A child who shoves our toy robot along the floor must not strip its gears. So the wheel runs free on its axle and is driven through an O-ring that slips. Your part sits inside that ring, turns with the axle and keeps the wheel from coming off.

Datum z = 0 is the axle's shoulder, with z pointing outward. The axle beyond it is 2 mm, with a knurl of 2.15 from z 0.7 to 5.0. The wheel's socket is 10.4 mm across, with its floor at z -0.1 and its mouth at 2.4. The O-ring is 8 x 1.5 mm and should be squeezed by a fifth. The motor gives 0.048 N m at most, and the ring should slip at about 0.1. A fixed boss stands round the axle at z 6.0. There is dust, but no water. We need 120,000 a year.

The squeeze sets the diameter. A cord of 1.5 pressed by a fifth needs a gap of 1.2, so inside a 10.4 socket the seat is 8.0. It is 2.5 long with a chamfered nose, over which the ring slides on.

Behind the seat a flange of 12.4, 1.2 thick, covers the socket's mouth with 0.1 of play. It keeps the ring in and the wheel on the axle.

Twice the motor's torque has to pass from a 2 mm shaft into plastic. So the hub goes on past the flange to a length of 5.5, covering all 4.3 of the knurl, and still ends 0.5 short of the fixed boss. The bore is 1.94, pressed up to the shoulder.

Acetal is smooth and hard-wearing, which suits a seat that the ring may slip on. The injection mould parts at the flange, so no seam crosses the seat. The slipping torque has to be tested.

The part in build123d (millimetres):

```python
"""Clutch hub."""

import math
from functools import cache
from build123d import *

RIB = 1.2
LEAD_IN = 0.3
SHAFT = 2
SHAFT_GRIP = 0.06
CLUTCH_DEPTH = 2.5
CLUTCH_LENGTH = 5.5
JOURNAL = 8
O_RING_GAP = 1.2


def spot(axis, u, v, h):
    """The point at h along an axis, with u and v on the other two."""
    return Vector({"x": (h, u, v), "y": (u, h, v), "z": (u, v, h)}[axis])


def turned(axis, u, v, profile):
    """A profile of (radius, h) revolved about a line along the axis."""
    face = Face(Wire.make_polygon([spot(axis, u + r, v, h) for r, h in profile]))
    return Solid.revolve(face, 360, Axis(spot(axis, u, v, 0), spot(axis, 0, 0, 1)))


def bore(axis, u, v, d, mouth, end):
    """A plain hole with a lead-in at its mouth."""
    r, lead_in = d / 2, math.copysign(LEAD_IN, end - mouth)
    return turned(axis, u, v, [(0, mouth), (r + LEAD_IN, mouth), (r, mouth + lead_in), (r, end), (0, end)])


def cut(*tools):
    add(list(tools), mode=Mode.SUBTRACT)


@cache
def make_clutch_hub():
    """Pressed on the axle; it holds the wheel on, and squeezes the O-ring a fifth in the wheel's socket."""
    r, flange = JOURNAL / 2, JOURNAL / 2 + O_RING_GAP + 1
    with BuildPart() as part:
        with BuildSketch(Plane.XZ):
            Polygon((0, 0), (r - 0.4, 0), (r, 0.4), (r, CLUTCH_DEPTH), (flange, CLUTCH_DEPTH), (flange, CLUTCH_DEPTH + RIB), (2.4, CLUTCH_DEPTH + RIB),
                    (2.3, CLUTCH_LENGTH), (0, CLUTCH_LENGTH), align=None)
        revolve(axis=Axis.Z)
        cut(bore("z", 0, 0, SHAFT - SHAFT_GRIP, 0, CLUTCH_LENGTH))
    return part.part


result = make_clutch_hub()
```
